- Carries all connections at the back of a robot's base. Cables get tugged and kicked.
- Datum: middle of the plate, seen from the rear; x right, y up.
- Casting: recess 84 × 154 mm, 4.8 mm deep at its bottom edge and 2.1 mm at its top edge, since the casting's back leans in by 1°, round a 60 × 134 mm opening with a foam seal in a 68 × 142 mm rebate. M3 threads at x = ±36.5, y = −64, 0 and 64.
- Power connector at (0, 45.5): 35 mm body, M3 threads on a 34.9 mm square. Signal connector at (0, −28): 22 mm body, 24.6 mm square. Their plugs' rings need a clear face outside.
- M8×1 air unions at (±24, 9).
- Two M4 earth screws at (±25, 59), joined electrically to the casting.
- Inside: a circuit board on two clinched standoffs, 4.2 mm shank, at (0, 16) and (0, −4); an M3 battery clip at (21, −41).
- 600 a year.

Earth decides the material: the plate must conduct from the screws to the casting, so it is zinc-plated steel and not plastic or painted sheet. At 3 mm, S235 also gives an M4 screw four turns of thread and an M8×1 union three, so earth screws, unions and the battery clip need no nuts to hold them in the plate.

The outline is 82 × 152 mm, 1 mm inside the recess all round, and it covers the seal completely. The six fixing holes lie outside the seal, so they cannot leak.

Both connectors pass through holes 0.5 mm larger than their bodies. They are screwed from inside into their own flanges, which leaves no heads under the plugs' rings. The shape is flat, so a laser cuts it without tooling, and a jig guides the drilling and tapping.

CAD program (CadQuery, mm):

```python
"""Connector plate."""

import cadquery as cq

CLEARANCE = {3: 3.4}
PLATE = 3
PANEL = (82, 152)
PANEL_SCREWS = [(u, v) for u in (-36.5, 36.5) for v in (-64, 0, 64)]
POWER_SHELL = dict(at=(0, 45.5), holes=34.9, body=35)
SIGNAL_SHELL = dict(at=(0, -28), holes=24.6, body=22)
EARTH_AT = (25, 59)
SITE_EARTH_AT = (-25, 59)
PANEL_UNIONS = [(-24, 9), (24, 9)]
BOARD_AT = 8
BOARD_SCREWS = ((0, 8), (0, -12))
CELL_AT = -55
CLIP_AT = 21
CLIP_SCREW = 14


def shell_screws(shell):
    x, y = shell["at"]
    half = shell["holes"] / 2
    return [(x + u * half, y + v * half) for u, v in ((1, 1), (-1, 1), (-1, -1), (1, -1))]


CONNECTOR_SCREWS = [at for shell in (POWER_SHELL, SIGNAL_SHELL) for at in shell_screws(shell)]
CELL_SCREW = (CLIP_AT, CELL_AT + CLIP_SCREW)
STANDOFFS, STANDOFF_HOLE = [(x, BOARD_AT + y) for x, y in BOARD_SCREWS], 4.2

part = (
    cq.Workplane("XY")
    .box(*PANEL, PLATE, centered=(True, True, False))
    .edges("|Z")
    .fillet(6)
    .faces(">Z")
    .workplane(origin=(0, 0, PLATE))
    .pushPoints([*PANEL_SCREWS, *CONNECTOR_SCREWS])
    .hole(CLEARANCE[3])
)
for shell in (POWER_SHELL, SIGNAL_SHELL):
    part = part.pushPoints([shell["at"]]).hole(shell["body"] + 0.5)

result = (
    part.pushPoints([CELL_SCREW])
    .hole(3)
    .pushPoints([EARTH_AT, SITE_EARTH_AT])
    .hole(4)
    .pushPoints(PANEL_UNIONS)
    .hole(8)
    .pushPoints(STANDOFFS)
    .hole(STANDOFF_HOLE)
)
```
